A greased gear case on an outdoor actuator is closed by a screwed cover. The seal between them must meet IP65 and stay tight after the cover has been off for service.

- The cover has a groove 1.5 mm wide and 1.5 mm deep; the housing's face is flat, and the two meet metal to metal.
- The groove's centreline runs 1 mm outside the gear room. Datum is the screw axis, y up.
- Room: sides at x ±34.4 up to y 51, then ±29.4 up to y 62.6, closed by an arc of 29.4 mm radius about (0, 62.6).
- Bottom at y -30.9, with a belly of 35.4 mm radius about the datum for x within ±22.5.
- It passes inside 4.4 mm radii about (±24, 77), (±33, 51) and (±33, 24). The lower corners are cut off at x ±25.6 and y -22.1, rounded 4.4 mm. Other corners have 2.6 mm radius.
- Grease inside, rain outside. 3,000 a year.

The path winds round eight bosses, so a cut length of cord would need a joint and would spring out of the tight corners. An endless bead, compression-moulded in NBR to the shape of its groove, has no joint and follows the corners unforced. With 0.25 mm of play on each side the groove doesn't grip it, so a few dabs of the gear grease must hold it there while the cover is fitted. NBR stands the grease.

The section is 1 mm wide and 2 mm high. In a groove 1.5 mm deep it is squeezed by 0.5 mm, or 25%, and the metal faces stop the squeeze there however hard the screws are tightened.

Rubber gives way but doesn't shrink in volume, so the groove needs spare room. With its edges rounded by 0.45 mm the bead has 1.83 mm² of section in a groove of 2.25 mm², about 81%. It can spread sideways without holding the cover open.

CAD program (CadQuery, mm):

```python
"""Gear gasket."""

import math
import cadquery as cq

BEAD_W = 1
BEAD_H = 2
GROOVE_OUT = 1  # from the edge of the room to the middle of its groove
PINION, LAY_WHEEL = (0.8, 13, 0.3), (0.8, 51, -0.3)
LAY_PINION, OUT_WHEEL = (1, 13, 0.3), (1, 61, -0.3)
LAY_UP = LAY_PINION[0] * (LAY_PINION[1] + OUT_WHEEL[1]) / 2
MOTOR_UP = LAY_UP + PINION[0] * (PINION[1] + LAY_WHEEL[1]) / 2
HALF_W = 37.5
CASE_LOW = -34
CASE_CORNER = 15
CASE_BELLY = 38.5
CROWN_R = 32.5
CASE_DRAFT = 1
RIM, ROOM_CORNER = 2.5, 2.6  # width of the joint faces
COVER_SCREWS = [(s * x, y) for x, y in ((24, 77), (33, 24), (30, -26.5)) for s in (1, -1)]
DOWELS = [(33, 51), (-33, 51)]
BOSS_R = 4.4
X_PARTING = 371
X_SEAM = 403


def slope(length, angle):
    return length * math.tan(math.radians(angle))


def level(face, inset):
    """The outline of the face, drawn in all round by inset; its arcs stay true arcs."""
    edges = [e for e in face.outerWire().offset2D(-inset)[0] if e.Length() > 0.01]
    ends = []
    for edge, after in zip(edges, edges[1:] + edges[:1]):
        ends.append(
            min(
                (edge.startPoint(), edge.endPoint()),
                key=lambda pt: after.distance(cq.Vertex.makeVertex(*pt.toTuple())),
            )
        )
    drawn = []
    for edge, start, end in zip(edges, ends[-1:] + ends[:-1], ends):
        if edge.geomType() == "LINE":
            drawn.append(cq.Edge.makeLine(start, end))
        else:
            drawn.append(cq.Edge.makeThreePointArc(start, edge.positionAt(0.5), end))
    return cq.Wire.assembleEdges(drawn)


def corners(face):
    """The vertices at which an outline has a kink."""
    found = []
    for v in face.Vertices():
        ways = [
            e.tangentAt(t)
            for e in face.Edges()
            for t in (0, 1)
            if (e.positionAt(t) - v.Center()).Length < 1e-4
        ]
        if abs(ways[0].dot(ways[1])) < 0.999:
            found.append(v)
    return found


def gear_room_outline():
    inset = slope(X_SEAM - X_PARTING, CASE_DRAFT) + RIM
    low, shoulder = CASE_LOW + inset, DOWELS[0][1]
    outline = (
        cq.Sketch()
        .circle(CASE_BELLY - inset)
        .push([(0, -CASE_BELLY)])
        .rect(2 * (HALF_W - CASE_CORNER), 2 * CASE_BELLY, mode="i")
        .reset()
        .push([(0, (low + shoulder) / 2)])
        .rect(2 * (HALF_W - inset), shoulder - low)
        .reset()
        .push(notch_centres(COVER_SCREWS[4:], BOSS_R))
        .face(cq.Sketch().rect(4 * BOSS_R, 4 * BOSS_R).vertices().fillet(BOSS_R), mode="s")
        .reset()
        .push([(0, (shoulder + MOTOR_UP) / 2)])
        .rect(2 * (CROWN_R - inset), MOTOR_UP - shoulder)
        .reset()
        .push([(0, MOTOR_UP)])
        .circle(CROWN_R - inset)
        .reset()
        .push(COVER_SCREWS[:4] + DOWELS)
        .circle(BOSS_R, mode="s")
        .reset()
        .clean()
    )
    face = outline.faces().val()
    return face.fillet2D(ROOM_CORNER, corners(face))


def notch_centres(screws, r):
    """Middles of the rounded squares that leave a corner about each screw, open away from the middle."""
    return [(x + math.copysign(r, x), y + math.copysign(r, y)) for x, y in screws]


def band(room, width):
    """A band along the middle of the gasket groove that runs round a room."""
    return [
        level(room, inset=-GROOVE_OUT - width / 2),
        level(room, inset=-GROOVE_OUT + width / 2),
    ]


room = gear_room_outline()

result = (
    cq.Workplane("XY")
    .newObject(band(room, BEAD_W))
    .toPending()
    .extrude(BEAD_H)
    .translate((0, 0, -BEAD_H / 2))
    .faces("|Z")
    .edges()
    .fillet(0.45)
)
```
